Where a thin fibre cable leaves its plug, something soft must keep it from kinking when it is pulled sideways. It pushes onto a plastic spigot, 4.0 mm in diameter and 2.5 mm long from the datum shoulder; a barb there steps up to 4.4 mm at 1.2 mm and falls to 3.8 mm at the end. Next comes a metal crimp, 3.53 mm across to 6.3 mm and at most 3.31 mm from 6.9 to 11.5 mm, then the cable in its marking sleeve, 2.4 mm. An identical plug sits 6.25 mm to the side with the same part on it, and the part may reach at most 36 mm behind the datum. It is fitted by hand, must stay on in use at 0 to 60 °C, and 800,000 are needed a year.

A thermoplastic elastomer bends with the cable and stretches over the barb by hand. The boot is injection-moulded round one tapered core pin.

Its socket is 3.8 mm, so the 4.0 mm spigot stretches it by 5 %. A groove inside takes the barb, and a 0.3 mm lead-in at the mouth starts it. The bore then narrows to 3.4 mm over the crimp and to 2.4 mm at the end, where it closes on the sleeved cable.

Outside it is 5.4 mm, which leaves 0.85 mm to the next boot, and it tapers to 4.2 mm at 28.5 mm. Stiffness has to fade towards the cable, so four pairs of cross slits, 0.3 mm wide, cut the rear part. Each pair leaves two lands 2.4 mm wide, and successive pairs are turned by 90°, so the boot bends both up and down and sideways. The slits are straight-sided and open outwards, so the mould halves form them.

The part in OpenSCAD (millimetres):

```openscad
// Boot.

$fn = 96;

CHAMFER = 0.2;
EDGE_R = 0.3;
SPIGOT_LENGTH = 2.5;
BARB_Y = 1.2;
BARB = 0.2;
CRIMP_LENGTH = 9;
CLIP_Y = 14.5;
CLIP_LENGTH = 6;
BOOT_END = 49;
BOOT_D = 5.4;
BOOT_TAPER_Y = 37;
BOOT_END_D = 4.2;
BOOT_BLEND = 100;
BOOT_SOCKET = 3.8;  // stretched 5% on the spigot
BOOT_LEAD = 0.3;
SLIT_Y = 38.7;
SLIT_PITCH = 4.6;
SLIT_STAGGER = 1.5;
SLIT_WIDTH = 0.3;
SLIT_LAND = 2.4;
SLEEVE_WALL = 0.2;
CORD_D = 2;
BOOT_Y = CLIP_Y + CLIP_LENGTH;

length = BOOT_END - BOOT_Y;
taper = atan((BOOT_D - BOOT_END_D) / 2 / (BOOT_END - BOOT_TAPER_Y));
eps = 0.01;

function arc(centre, r, from, to, steps = 12) =
    [for (i = [0:steps]) let (a = from + (to - from) * i / steps) centre + r * [cos(a), sin(a)]];

// Radius and length along the spigot, or along the boot's socket, from the barb's foot to the end of its ramp.
function barbed(d) =
    [[d / 2, BARB_Y], [d / 2 + BARB, BARB_Y], [BOOT_SOCKET / 2, SPIGOT_LENGTH]];

// A lead-in, a socket that grips the spigot behind its barb, then a bore that tapers over the crimp and closes on the shrink sleeve.
module boot_room() {
    polygon([
        [-eps, -eps],
        [BOOT_SOCKET / 2 + BOOT_LEAD, -eps],
        [BOOT_SOCKET / 2 + BOOT_LEAD, 0],
        [BOOT_SOCKET / 2, BOOT_LEAD],
        each barbed(BOOT_SOCKET),
        [BOOT_SOCKET / 2 - CHAMFER, SPIGOT_LENGTH + CRIMP_LENGTH],
        [CORD_D / 2 + SLEEVE_WALL, length],
        [CORD_D / 2 + SLEEVE_WALL, length + eps],
        [-eps, length + eps]
    ]);
}

module outline() {
    blend_centre = [BOOT_D / 2 - BOOT_BLEND,
                    BOOT_TAPER_Y - BOOT_Y - BOOT_BLEND * tan(taper / 2)];
    edge_centre = [BOOT_END_D / 2 - EDGE_R * tan((90 - taper) / 2), length - EDGE_R];
    polygon([
        [0, 0],
        [BOOT_D / 2, 0],
        each arc(blend_centre, BOOT_BLEND, 0, taper),
        each arc(edge_centre, EDGE_R, taper, 90),
        [0, length]
    ]);
}

module slits(start) {
    for (side = [0, 180])
        rotate(start + side)
            translate([SLIT_LAND / 2, -BOOT_D / 2, -SLIT_WIDTH / 2])
                cube([BOOT_D, BOOT_D, SLIT_WIDTH]);
}

module boot() {
    difference() {
        rotate_extrude()
            difference() {
                outline();
                boot_room();
            }

        // Pairs of cross slits: above and below, then at the sides
        for (pair = [[0, 90], [SLIT_STAGGER, 0]], k = [0:1])
            translate([0, 0, SLIT_Y - BOOT_Y + pair[0] + k * SLIT_PITCH])
                slits(pair[1]);
    }
}

boot();
```
